Needed: the inner half of a toy robot's left leg shell, 100,000 a year. With the outer half it encloses the leg's lever.

All heights and lengths are from the hip axis, sideways sizes from the robot's middle plane.
- The lever has pads facing inward at 21.5 mm, with 5.0 mm holes, 17 and 52 mm below the hip. Pegs of the outer half fill these holes from the far side as far in as 26.8 mm; their shoulders bear on the lever's far face at 31.5 mm. The upper peg has a 1.8 mm pilot hole.
- Two 4.8 mm posts of the outer half, also with pilots, end at 28.8 mm (8.8 ahead, 56.4 below) and 29.5 mm (19.7 behind, 65 below).
- The lever's 11.2 mm wide arm leaves the leg inward at the hip and rises. A second link's 6 mm hub, 12.5 behind and 6 below the hip, moves 6.9 degrees each way about it. From there the link, 4.8 mm wide, runs down inside the shell behind the lever, and reaches in to 24.5 mm.
- The foot rocks 6.9 degrees each way about the ankle, 84 mm below the hip, and reaches up into the shell's open lower end. Its flank is scooped back to about 14.2 mm for the shell's inner wall.
- The torso's crotch is 11.6 mm from the middle plane.
- The joint must bear a 70 N pull on the leg and be open to a screwdriver.

This side faces the other leg, so it can carry the screw heads. The half is moulded in ABS with 1.6 mm walls.

At the lever's upper hole, a tube rests on the pad at 21.5 mm and a 4.8 mm spigot goes on into the hole and ends at 26.5 mm, 0.3 mm short of the outer peg. A 16 mm screw through it has about 8 mm of thread in that peg and clamps the lever between the halves. The spigot's 5.0 mm and the peg's 4.7 mm fill only 9.7 mm of the lever's 10.0 mm: without that gap, a spigot moulded slightly long would stop on the peg and leave the lever loose. At the lower hole a hollow tube only presses on the pad. Two more tubes take the outer half's posts in 4.9 mm sockets, which locate the shells. Every head is sunk in a 4.8 mm counterbore.

The hip opening is about 13 mm wide above the axis, for the arm. Lower down it reaches 16.6 mm back, because the moving hub comes to 16.1 mm. The thigh's inner face lies at 12.4 mm, 0.8 mm clear of the crotch.

The part in CadQuery (millimetres):

```python
"""Left leg inner. x runs backward, y up and z outward from the robot's middle plane; the hip axis lies at x = -3, y = 105."""

import math
import cadquery as cq

WALL = 1.6
DRAFT = 1.0
PIN_DRAFT = 0.9
SKIN_DRAFT = 1.5
SUNK = 0.6  # depth of sunk panels
PAST = 0.5  # how far a room reaches past its seam
FIT = 0.1  # on diameter, in locating sockets
CLEAR, COUNTERBORE = 2.5, 4.8
POST, TUBE = 4.8, 7.2
SPIGOT, FLOOR = 1.2, 1.5  # how deep a post enters its socket; what is left under the screw's head
CLOSE = (POST + FIT, CLEAR)
HIP_Y = -3  # the hip axis, in this program's x
FOOT_X = 33
SEAM = (34.4, -0.08)
THIGH = ((70.6, -22.2, 17, 12.4, 44.3, 2.5), (82, -20, 17, 12.4, 44.3, 2.5), (97, -16.8, 16, 12.4, 42.5, 2.6), (118.5, -13.8, 13.8, 12.4, 39, 2.6))
THIGH_ENDS = ((1.6, "flat"), (13.5, "dome"))
KNEE = ((62, -17.5, 15.5, 15.4, 41.8, 2.6), (77, -18.5, 15.5, 15.4, 41.8, 2.6))
SHIN = ((27, -17, 22, 11.8, 54, 2.5), (37, -17, 21.5, 12, 52.5, 2.5), (46, -17.3, 20, 12.6, 48.5, 2.5), (55, -18.3, 18.5, 14.2, 43, 2.6), (68.4, -22.3, 16.5, 13.7, 43.5, 2.6))
SHIN_ENDS = (None, (3.5, "flat"))
SHIN_LINES = ([(-25, 51.8), (-10, 52.3), (25, 50.5)], [(-25, 38), (-15, 40.6), (-3, 43.5), (25, 43)])
KNEE_DISC, KNEE_R, KNEE_FACE = (2.5, 68.8), 6.6, 10.4
ANKLE_DISC, ANKLE_R, ANKLE_FACE, ANKLE_GAP = (1, 23.8), 12.3, 24.2, 19.2  # face and gap from the foot's middle
SKIRT = [(-30, 39), (-16, 37, 6), (-11, 30.3, 2), (13, 30.3, 3), (19, 33.5, 4), (30, 34), (30, 5), (-30, 5)]
HIP_WINDOW = [(HIP_Y - 6.2, 125), (HIP_Y - 6.2, 99.5, 3), (4, 94.3, 3), (13.3, 94.3, 3), (13.3, 104, 3), (HIP_Y + 6.2, 109, 2), (HIP_Y + 6.2, 125)]
LEG_SCREWS = [(-11.8, 48.6), (16.7, 40)]
LEVER_PEGS, PEG_TIP = [(HIP_Y, 88), (HIP_Y, 53)], 26.8  # the thigh's long screw goes into the upper peg and clamps the lever
NOSE_TIP = PEG_TIP - 0.3  # the inner half's spigot stops short of that peg, so that the screw clamps the lever and not the peg
LEVER_WEB = 21.5


def tan(degrees):
    return math.tan(math.radians(degrees))


def level(y):
    """The height of the seam."""
    return SEAM[0] + SEAM[1] * y


def running(steps):
    """The running total of the steps, from 0 on."""
    run = [0]
    for step in steps:
        run.append(run[-1] + step)
    return run


def section(y, x0, x1, seam, high, n, tilt):
    """Half of a superellipse from x0 to x1 on the seam, high above it. n: 2 an ellipse, 3 full. It leans in by the draft."""
    x, wide = (x0 + x1) / 2, (x1 - x0) / 2
    lean = min(tan(SKIN_DRAFT) * abs(high), 0.6 * wide)
    turns = [k * math.pi / 200 for k in range(201)]
    rise = [math.sin(t) ** (2 / n) if 0 < k < 200 else 0 for k, t in enumerate(turns)]
    fine = [cq.Vector(x + (wide - lean * r) * math.copysign(abs(math.cos(t)) ** (2 / n), math.cos(t)), y + tilt * abs(high) * r, seam + high * r) for t, r in zip(turns, rise)]
    run = running((b - a).Length for a, b in zip(fine, fine[1:]))
    points = [fine[0]]
    for k in range(1, 12):
        s = run[-1] * k / 12
        i = sum(r <= s for r in run) - 1
        points.append(fine[i] + (fine[i + 1] - fine[i]) * ((s - run[i]) / (run[i + 1] - run[i])))
    points.append(fine[-1])
    ways = [cq.Vector(-lean, way * tilt * abs(high), way * high).normalized() * (run[-1] / 12) for way in (1, -1)]
    return cq.Edge.makeSpline(points, tangents=ways, parameters=[float(k) for k in range(13)], scale=False)


def between(rows, y):
    k = min(max(sum(r[0] <= y for r in rows), 1), len(rows) - 1)
    a, b = rows[k - 1], rows[k]
    return [u + (v - u) * (y - a[0]) / (b[0] - a[0]) for u, v in zip(a, b)]


def faired(rows):
    """Many rows on a fair curve that starts and ends at the given ones and rounds off the corners between them."""
    for _ in range(5):
        cuts = [[u + (v - u) * t for u, v in zip(a, b)] for a, b in zip(rows, rows[1:]) for t in (0.25, 0.75)]
        rows = [rows[0], *cuts[1:-1], rows[-1]]
    return rows


def closed(row, left, how, inset):
    """A row that lies so far from an end which closes over a depth: as a "dome", or "flat" with an edge of that radius."""
    if not how or left >= (depth := max(how[0] - inset, 1)):
        return row
    y, x0, x1, high, n = row
    x, f = (x0 + x1) / 2, 0.12 + 0.88 * math.sqrt(max(1 - (1 - left / depth) ** 2, 0))
    fx, fz, edge = {"dome": (f, f, 0), "flat": (1, 1, depth * (1 - f))}[how[1]]
    return [y, x + (x0 - x) * fx + edge, x + (x1 - x) * fx - edge, high * fz - edge, n]


def even(rows):
    """Rows at even steps along the outline."""
    run = running(math.hypot(b[0] - a[0], max(abs(v - u) for u, v in zip(a[1:4], b[1:4]))) for a, b in zip(rows, rows[1:]))
    count = min(max(round(run[-1] / 3.5), 14), 30)
    return [between([[s, *r] for s, r in zip(run, rows)], run[-1] * k / count)[1:] for k in range(count + 1)]


def body(rows, inset=0, start=None, end=None):
    """The inner half of a smooth solid, lofted along y over rows (y, x0, x1, z0, z1, n) and set in by inset.
    A body that is set in reaches a little past the seam. start, end: see closed; None cuts square."""
    rows = faired([(y, x0, x1, abs(z0 - level(y)), n) for y, x0, x1, z0, z1, n in rows])
    low, top, fine = rows[0][0] + inset, rows[-1][0] - inset, []
    for k in range(201):
        y = low + (top - low) * (1 - math.cos(k * math.pi / 200)) / 2
        a, r, b = (between(rows, y + d) for d in (-1, 0, 1))
        r[1:4] = [r[i] + inset * math.hypot(1, (b[i] - a[i]) / 2) * (1 if i == 1 else -1) for i in (1, 2, 3)]
        fine.append(closed(closed(r, y - low, start, inset), top - y, end, inset))
    past, middle, reach = PAST * (inset > 0), (low + top) / 2, (top - low) / 2
    ribs = [section(y, x0, x1, level(y) + past, -(high + past), n, tan(DRAFT) * (middle - y) / reach) for y, x0, x1, high, n in even(fine)]
    loft = cq.Solid.makeLoft([cq.Wire.assembleEdges([rib]) for rib in ribs])
    skin = next(face for face in loft.Faces() if face.geomType() == "BSPLINE")
    rims = sorted(skin.Edges(), key=lambda e: abs(e.startPoint().y - e.endPoint().y))
    chords = [cq.Edge.makeLine(e.startPoint(), e.endPoint()) for e in rims[:2]]
    loops = [[rims[0], chords[0]], [rims[1], chords[1]], [*rims[2:], *chords]]
    faces = [skin, *(cq.Face.makeFromWires(cq.Wire.assembleEdges(loop)) for loop in loops)]
    # A solid that comes out inside out is built again, from another face first
    tries = (cq.Solid.makeSolid(cq.Shell.makeShell(order[k:] + order[:k])) for order in (faces, faces[::-1]) for k in range(len(faces)))
    return next(solid for solid in tries if solid.Volume() > 0)


def outline(points, z=0, inset=0):
    """A closed wire at height z through corners (x, y) or (x, y, radius), set in by inset."""
    area = sum(a[0] * b[1] - a[1] * b[0] for a, b in zip(points, [*points[1:], points[0]]))
    points = list(points if area > 0 else points[::-1])
    corners = []
    for a, b, c in zip([points[-1], *points], points, [*points[1:], points[0]]):
        p = cq.Vector(b[0], b[1], z)
        u, v = (p - cq.Vector(a[0], a[1], z)).normalized(), (cq.Vector(c[0], c[1], z) - p).normalized()
        turn = math.atan2(u.cross(v).z, u.dot(v))
        inward = cq.Vector(0, 0, 1).cross(u + v).normalized()
        p = p + inward * (inset / math.cos(turn / 2))
        r = math.copysign(max(b[2] - math.copysign(1, turn) * inset, 0.2), turn) if len(b) > 2 else 0
        corners.append((p - u * (r * math.tan(turn / 2)), p + inward * (r * (1 / math.cos(turn / 2) - 1)), p + v * (r * math.tan(turn / 2))))
    edges = []
    for (a, m, b), (c, _, _) in zip(corners, [*corners[1:], corners[0]]):
        if a != b:
            edges.append(cq.Edge.makeThreePointArc(a, m, b))
        edges.append(cq.Edge.makeLine(b, c))
    return cq.Wire.assembleEdges(edges)


def prism(points, z0, z1, draft=DRAFT):
    """An outline drawn from z0 to z1; it narrows on its way by the draft (and widens by a negative one)."""
    return cq.Workplane(obj=cq.Solid.makeLoft([outline(points, z0), outline(points, z1, tan(draft) * abs(z1 - z0))], True))


def turned(profile, at=(0, 0)):
    """A profile of (radius, height) revolved about an axis along z through at."""
    return cq.Workplane("XZ").polyline(profile).close().revolve(360, (0, 0, 0), (0, 1, 0)).translate((*at, 0))


def peg(d, z0, z1, at=(0, 0), draft=PIN_DRAFT):
    """A round post or core pin, d across at z0; it narrows towards z1 by the draft (and widens by a negative one)."""
    return turned([(0, z0), (d / 2, z0), (d / 2 - tan(draft) * abs(z1 - z0), z1), (0, z1)], at)


def sunk(points, skin, z0, z1):
    """The cutter of a sunk panel: what lies within an outline and outside the solid skin."""
    return prism(points, z0, z1, -DRAFT).cut(cq.Workplane(obj=skin))


def screw_way(at, mouth, out, nose=0):
    """The cutter of a screw tube that ends at mouth: a socket for the post (unless a nose goes on past the mouth), the clearance hole and the counterbore."""
    start, a, b = mouth + nose + 0.01, mouth - SPIGOT, mouth - SPIGOT - FLOOR
    socket, hole, bore = (d / 2 for d in (*CLOSE, COUNTERBORE))
    lead = [(hole + tan(PIN_DRAFT) * nose, start)] if nose else [(socket, start), (socket, a)]
    return turned([(0, start), *lead, (hole, a), (hole, b), (bore, b), (bore + tan(PIN_DRAFT) * (b - out), out), (0, out)], at)


def screw_tube(at, mouth, out):
    return peg(TUBE, mouth, out, at, -PIN_DRAFT)


def thigh(inset=0):
    return body(THIGH, inset, *THIGH_ENDS)


def shin(inset=0):
    return body(SHIN, inset, *SHIN_ENDS)


def leg_form(inset=0):
    """Thigh, knee and shin, with the discs at knee and ankle."""
    knee, ankle = KNEE_FACE + inset, FOOT_X - ANKLE_FACE + inset
    k, a = KNEE_R - inset, ANKLE_R - inset
    high, deep = (level(y) - 2 for y in (KNEE_DISC[1], ANKLE_DISC[1]))
    rim = FOOT_X - (ANKLE_GAP + 1.6 - inset / 3)
    return (
        cq.Workplane(obj=body(KNEE, inset))
        .union(cq.Workplane(obj=thigh(inset)))
        .union(cq.Workplane(obj=shin(inset)))
        .union(turned([(0, high), (k + 0.4, high), (k, knee + 1), (k - 0.9, knee), (0, knee)], KNEE_DISC))
        .union(turned([(0, deep), (a + 0.5, deep), (a, rim), (a - 4.3, ankle), (0, ankle)], ANKLE_DISC))
    )


def skirt_room():
    """The room in which the foot rocks."""
    return prism(SKIRT, FOOT_X + 5, FOOT_X - ANKLE_GAP)


def hip_window():
    return prism(HIP_WINDOW, FOOT_X, FOOT_X - 28, -DRAFT)


def leg_joint(at):
    """Where a screw's tube ends, just inside the inner half."""
    return level(at[1]) - 0.5


def make_left_leg_inner():
    out = FOOT_X - 28
    knee, ankle = KNEE_FACE, FOOT_X - ANKLE_FACE

    skin = leg_form()
    groove_floor = shin(0.4)
    for line in SHIN_LINES:
        skin = skin.cut(sunk([*line, *((x, y + 0.5) for x, y in line[::-1])], groove_floor, FOOT_X + 5, out))
    skin = skin.cut(peg(8, knee + SUNK, out, KNEE_DISC, -10))
    skin = skin.cut(peg(11, ankle + SUNK, out, ANKLE_DISC, -10).cut(peg(7, ankle + 2, out, ANKLE_DISC, 10)))

    joints, (high, low) = [(at, leg_joint(at)) for at in LEG_SCREWS], LEVER_PEGS
    bosses = [
        *(screw_tube(at, z, out) for at, z in joints),
        screw_tube(high, LEVER_WEB, out).union(peg(POST, LEVER_WEB, NOSE_TIP, high)),
        screw_tube(low, LEVER_WEB, out).cut(peg(POST + FIT, LEVER_WEB + 0.1, out, low)),
    ]

    # The room is taken out of the skin but for the bosses inside
    room = leg_form(WALL)
    for boss in bosses:
        room = room.cut(boss)

    half = skin.cut(room).cut(skirt_room()).cut(hip_window())
    half = half.cut(screw_way(high, LEVER_WEB, out, NOSE_TIP - LEVER_WEB))
    for at, z in joints:
        half = half.cut(screw_way(at, z, out))
    return half


result = make_left_leg_inner()
```
